Job: the end piece of a truck's lifting crank, joining its cross tube to two levers and turning on a fixed shaft. All positions run inward from the outer end face.

The shaft is 31.75 mm and passes right through. A bush, 35.72 mm outside and 25.4 mm long, goes in at the outer end. Two levers, 12.7 mm thick with 56.4 mm holes, sit at 41.4 to 54.1 and 80.9 to 93.6 mm. Between them a rod eye of 14 mm radius swings with its centre 44 mm off the axis and must run clear. The cross tube, 69.85 mm outside and 53.97 mm inside, begins at 125 mm.

The rod pushes with 22 kN, which puts 1 kN m of torque and about 1.5 kN m of bending on the part inboard of the levers. The crank rocks through 40° at each lift. The bush's seat must stay round after everything is joined. 800 a year.

Everything here is round and on one axis, so the boss is turned and bored in S355, which welds to both levers and tube.

The barrel is 56 mm in diameter. It slips into the levers with 0.4 mm, and its surface lies 2 mm clear of the rod's eye. With a 33 mm bore its section modulus is 15,200 mm³, so 1.5 kN m gives 99 MPa, or 114 with the torque.

The tube's weld lies at 125 mm, 99 mm from the end of the bush's seat, so little heat reaches it. The outer lever's weld is only 15 mm away, so the seat is gauged afterwards. The seat is 26 mm deep and ends at a shoulder. Beyond it the bore leaves 1.25 mm on diameter round the shaft.

At the inner end the barrel widens to the tube's 69.85 mm. A 6 mm bevel there prepares a butt weld, and a 10 mm spigot inside the tube centres the joint and backs the weld.

CAD program (build123d, mm):

```python
"""Crank boss."""

from build123d import *

T8 = 7.94
LEAD_IN = 0.6  # chamfer at the mouth of a seat
CRANK_TUBE_D = 69.85
CRANK_TUBE_WALL = T8
CRANK_BOSS_D = 56
CRANK_BOSS_L = 125
CRANK_SPIGOT_L = 10
CRANK_BORE = 33
CRANK_BUSH_D = 35.72
CRANK_BUSH_L = 25.4


def outline(points, r=0):
    """A polygon whose corners are rounded by r, or by a third number of their own."""
    with BuildSketch(mode=Mode.PRIVATE) as flat:
        with BuildLine():
            Polyline([p[:2] for p in points], close=True)
        make_face()
        for p in points:
            if radius := p[2] if len(p) > 2 else r:
                fillet(flat.vertices().sort_by_distance((*p[:2], 0))[0], radius)
    face = flat.face()
    return face if face.normal_at().Z > 0 else -face


def spin(points):
    """Revolves the half section (radius, z) about z."""
    revolve(Plane.XZ * outline(points), Axis.Z)


def boss_section():
    """The bush is pressed in from z = 0 against a shoulder, and the levers sit on the barrel; the collar is butt welded to the tube, whose bore the spigot backs."""
    r, barrel, collar, spigot, bore = CRANK_BUSH_D / 2, CRANK_BOSS_D / 2, CRANK_TUBE_D / 2, CRANK_TUBE_D / 2 - CRANK_TUBE_WALL - 0.25, CRANK_BORE / 2
    joint, end, seat = CRANK_BOSS_L, CRANK_BOSS_L + CRANK_SPIGOT_L, CRANK_BUSH_L + LEAD_IN
    return [(r + LEAD_IN, 0), (barrel - 0.5, 0), (barrel, 0.5), (barrel, joint - 22), (collar, joint - 10), (collar, joint - 6), (collar - 6, joint), (spigot, joint), (spigot, end - 1), (spigot - 1, end),
            (bore + 1, end), (bore, end - 1), (bore, seat), (r, seat), (r, LEAD_IN)]


with BuildPart() as boss:
    spin(boss_section())

result = boss.part
```
